The sealed brake of a prosthetic knee holds 17 ml of silicone oil. This piston moves as the oil swells and shrinks, and keeps it under light pressure.

- Aluminium bore: 11 mm diameter, 32 mm between a plug at the open end and the blind end.
- Oil lies on the blind side and enters by a 2 mm hole in the bore's wall, centred 22.2 mm from the plug. The seal must never cross that hole.
- Volume to take up: 1.2 ml between -10 and 70 °C.
- A coil spring of 6.6 mm outside diameter, guided by an 8 mm long peg on the plug, pushes from the air side.
- Pressure: under 2 bar over the air.
- It must slide freely after months of standing still.
- 1,500 a year.

Pressure is low and free sliding matters most, so the piston is turned from acetal, which runs well in an aluminium bore. At 17 mm long it leaves 15 mm of travel in the 32 mm space. That sweeps 95 mm² x 15 mm = 1.4 ml against the 1.2 ml needed.

To fit that travel beside the spring, the piston is a thimble: a 7 mm bore swallows the spring and its peg, and a 1.5 mm crown closes the end.

Only the first 6 mm is full size, at 10.9 mm. It carries a 1.5 mm O-ring close to the open end, which stays about 2.5 mm short of the oil hole even at full travel. Beyond this skirt the body drops to 10 mm, so that oil can pass along it to the crown. The thinnest wall, under the seal, is 0.8 mm, enough for 2 bar.

CAD program (build123d, mm):

```python
"""Piston. A thimble over its spring. It sweeps 1.4 ml, and the oil swells by 1.2 from -10 to 70 C"""

from build123d import *

RESERVOIR_BORE = 11
PISTON_L, PISTON_SKIRT, PISTON_CROWN, PISTON_BORE, PISTON_ROOT, PISTON_GLAND = 17, 6, 1.5, 7, 8.6, (1.5, 2)


def outline(points, plane=Plane.XZ):
    """A closed face. A third number is the radius of the arc that leads to its point, positive if it runs anticlockwise."""
    with BuildSketch(plane) as sketch:
        with BuildLine():
            for a, b in zip(points, points[1:] + points[:1]):
                if len(b) == 3:
                    RadiusArc(a[:2], b[:2], -b[2])
                else:
                    Line(a[:2], b)
        make_face()
    face = sketch.sketch.face()
    return face if face.normal_at().dot(plane.z_dir) > 0 else -face


def groove(r, root, start, width):
    """The four corners of a groove in a turned outline that runs upward."""
    return [(r, start), (root, start), (root, start + width), (r, start + width)]


PISTON_R = RESERVOIR_BORE / 2 - 0.05
PISTON = [(PISTON_R, 0), *groove(PISTON_R, PISTON_ROOT / 2, *PISTON_GLAND), (PISTON_R, PISTON_SKIRT), (PISTON_R - 0.45, PISTON_SKIRT + 0.5), (PISTON_R - 0.45, PISTON_L - 0.5),
          (PISTON_R - 0.95, PISTON_L)]

floor = PISTON_L - PISTON_CROWN
with BuildPart() as piston:
    revolve(outline(PISTON + [(0, PISTON_L), (0, floor), (PISTON_BORE / 2, floor), (PISTON_BORE / 2, 0)]))

result = piston.part
```
